Design the link body between two ball-jointed rod ends on a palletizing robot. Their ball centres lie 535 mm apart, and the link keeps the tool level.

The rod ends are bought: male, right-hand, 54 mm from ball centre to stud tip, with the last 33 mm threaded. They come as M12 or M12x1.25. Each also carries a lock nut 6 mm high.

The fitter levels the tool with both ends pinned in place. The far joint sits on a 138 mm lever, which stands at 48° to the link while he does so, and the level must be adjustable to within 0.3°, so one turn of whatever he turns should change the length by well under a millimetre. The load is 168 N of pull from the tool's weight; reckon 340 N either way with acceleration. Dust and oil mist, 300 a year.

With both ends pinned, only the body between them can turn. Two right-hand threads of different pitch make that useful: 1.75 mm at one end and 1.25 mm at the other change the length by 0.5 mm a turn. On an effective lever of 138 × sin 48° = 103 mm that is 0.28°, and half a turn gives 0.14°.

The body is drawn S355 tube, 16 mm outside with a 3 mm wall, sawn to length, tapped at both ends and blackened. The 10 mm bore is just under both tapping drills, so little metal has to come out.

With 21 mm of each stud engaged, the tube is 535 - 2 × 33 = 469 mm long. The threads are 26 mm deep, which leaves room to screw in further.

Outside the thread 2 mm of wall remains, or 88 mm². 340 N there is 4 MPa. In compression the tube would buckle only at about 20 kN, so the thread sets the diameter.

CAD program (build123d, mm):

```python
"""Upper rod."""

import math
from typing import NamedTuple
from build123d import *

UP = (0, 0, 1)
DOWN = (0, 0, -1)
PITCH = {3: 0.5, 4: 0.7, 5: 0.8, 6: 1, 8: 1.25, 10: 1.5, 12: 1.75}  # ISO 261, coarse
TAP_DRILL = {(3, 0.5): 2.5, (4, 0.7): 3.3, (5, 0.8): 4.2, (6, 1): 5, (8, 1.25): 6.8, (8, 1): 7, (10, 1.5): 8.5, (10, 1): 9, (12, 1.75): 10.2, (12, 1.25): 10.8}


class Holes(NamedTuple):
    """A pattern of holes: their mouths, the way out of the metal, diameter and depth."""
    points: list
    out: tuple
    d: float
    depth: float
    kind: str = "drill"  # or tap, ream, counterbore
    through: bool = False
    fine: float = 0

    @property
    def pitch(self):
        return self.fine or PITCH[self.d]

    @property
    def drill_depth(self):
        return self.depth + math.ceil(self.d * 0.45) if self.kind == "tap" and not self.through else self.depth

    @property
    def drill_d(self):
        return TAP_DRILL[self.d, self.pitch] if self.kind == "tap" else round(self.d - (0.2 if self.d < 13 else 0.5), 1) if self.kind == "ream" else self.d

    def from_behind(self):
        """Through holes, seen from their other end."""
        return self._replace(points=[tuple(Vector(p) - Vector(self.out) * self.depth) for p in self.points], out=tuple(-v for v in self.out))

    def seats(self, lift=0):
        return [Plane(origin=Vector(p) + Vector(self.out) * lift, z_dir=self.out).location for p in self.points]

    def threads(self):
        return [{"male": False, "d": self.d, "pitch": self.pitch, "from": list(p), "to": list(Vector(p) - Vector(self.out) * self.depth)} for p in self.points]


FOREARM = 535
EYE_STUD = 54
EYE_ENGAGED = 21
ROD_D, ROD_WALL = 16, 3
ROD_PITCHES = (1.75, 1.25)  # a turn of the tube between its two rod ends sets its length by 0.5, which levels the flange
BELOW = (Align.CENTER, Align.CENTER, Align.MAX)


def outline(points, plane=Plane.XY):
    """A polygon; a point's third number rounds that corner."""
    with BuildSketch() as sketch:
        Polygon(*[p[:2] for p in points], align=None)
        for p in points:
            if len(p) > 2:
                fillet(sketch.vertices().sort_by_distance((*p[:2], 0))[0], p[2])
    return sketch.sketch.moved(plane.location)


def turned(points):
    """A solid of revolution about z, from its half section (radius, height)."""
    with BuildPart() as solid:
        revolve(outline(points, Plane.XZ), axis=Axis.Z)
    return solid.part


def tube(inner_d, outer_d, z0, z1):
    return turned([(inner_d / 2, z0), (outer_d / 2, z0), (outer_d / 2, z1), (inner_d / 2, z1)])


def drill(*patterns):
    """Cuts hole patterns into the part that is being built."""
    for holes in patterns:
        with Locations(*holes.seats()):
            if holes.drill_depth > holes.depth:
                Cylinder(holes.drill_d / 2, holes.drill_depth, align=BELOW, mode=Mode.SUBTRACT)
            Cylinder(holes.d / 2, holes.depth, align=BELOW, mode=Mode.SUBTRACT)


def rod_taps(centres):
    length = centres - 2 * (EYE_STUD - EYE_ENGAGED)
    return [Holes([(0, 0, z)], out, 12, EYE_ENGAGED + 5, "tap", fine=pitch) for z, out, pitch in zip((0, length), (DOWN, UP), ROD_PITCHES)]


centres = FOREARM

ends = rod_taps(centres)
with BuildPart() as rod:
    add(tube(ROD_D - 2 * ROD_WALL, ROD_D, 0, ends[1].points[0][2]))
    drill(*ends)

result = rod.part
```
